This is the shell of the exhaust silencer for a 290 cc two-stroke twin in an unmanned aircraft, built 12 times a year; it must enclose at least 1.6 litres of hot, pulsing gas at about 4 kPa. Taking the firewall's front face on the aircraft's centre plane, at the silencer's mid-height, as datum, four upright pipes enter from above, 51 mm ahead of the firewall: 30 mm inlets at 78 mm to each side, a 30 mm outlet at the centre and a 22 mm outlet 40 mm to the left. Two feet at 87 mm to each side hold it, their front faces 12 mm ahead of the firewall, in a box that is 143 mm deep, 231 mm wide and open from 68 mm below the datum to 130 mm above it.

A round shell takes pressure pulses without drumming, and the inlets at ±78 mm call for a cylinder lying across the aircraft. At 110 mm diameter and 200 mm length it holds π/4 x 108.4² x 200 = 1.85 litres. That leaves about 21 mm in front and 15 mm at each end for insulation and air.

Stainless 304 stands the heat and welds readily. Pressure asks almost nothing of the wall: 4 kPa gives 0.3 MPa of hoop stress. I take 0.8 mm so that pipes, feet and ends can be welded on without burning through.

The blank is laser-cut with its four holes, then rolled and welded along the seam. The pipes stand 16 mm behind the can's axis, so the holes come out slightly oval in the flat. Each has 0.2 mm of play on its pipe, close enough to weld without filler gaps.

CAD program (FreeCAD, mm):

```python
"""Silencer can. 1.8 litres in three chambers; its outlets of 930 mm2 hold the back pressure near 4 kPa.
The origin is the middle of the can's axis, 67 mm ahead of the firewall's front face; x runs up, y aft and z to the aircraft's right."""

import FreeCAD as App
import Part
from FreeCAD import Vector

PIPE_D = 30
PIPE_Y = 78
SILENCER = (1953, 600, 110, 200)
SILENCER_WALL = 0.8
PIPE_X = 1969
STACK, STUB = (-40, 22, 790), (0, 30, 750)  # the outlets: y, diameter, top. The stub lies between the pipes


def rod(start, way, d, length):
    return Part.makeCylinder(d / 2, length, Vector(*start), Vector(*way))


SILENCER_PIPES = ((-PIPE_Y, PIPE_D), STACK[:2], STUB[:2], (PIPE_Y, PIPE_D))  # y, diameter
outside = SILENCER[2]
wall = SILENCER_WALL
length = SILENCER[3]
play = 0.2

can = rod((0, 0, -length / 2), (0, 0, 1), outside, length)
can = can.cut(rod((0, 0, -length / 2 - 1), (0, 0, 1), outside - 2 * wall, length + 2))
for z, d in SILENCER_PIPES:
    can = can.cut(rod((0, PIPE_X - SILENCER[0], z), (1, 0, 0), d + play, outside))

result = can
Part.show(result)
```
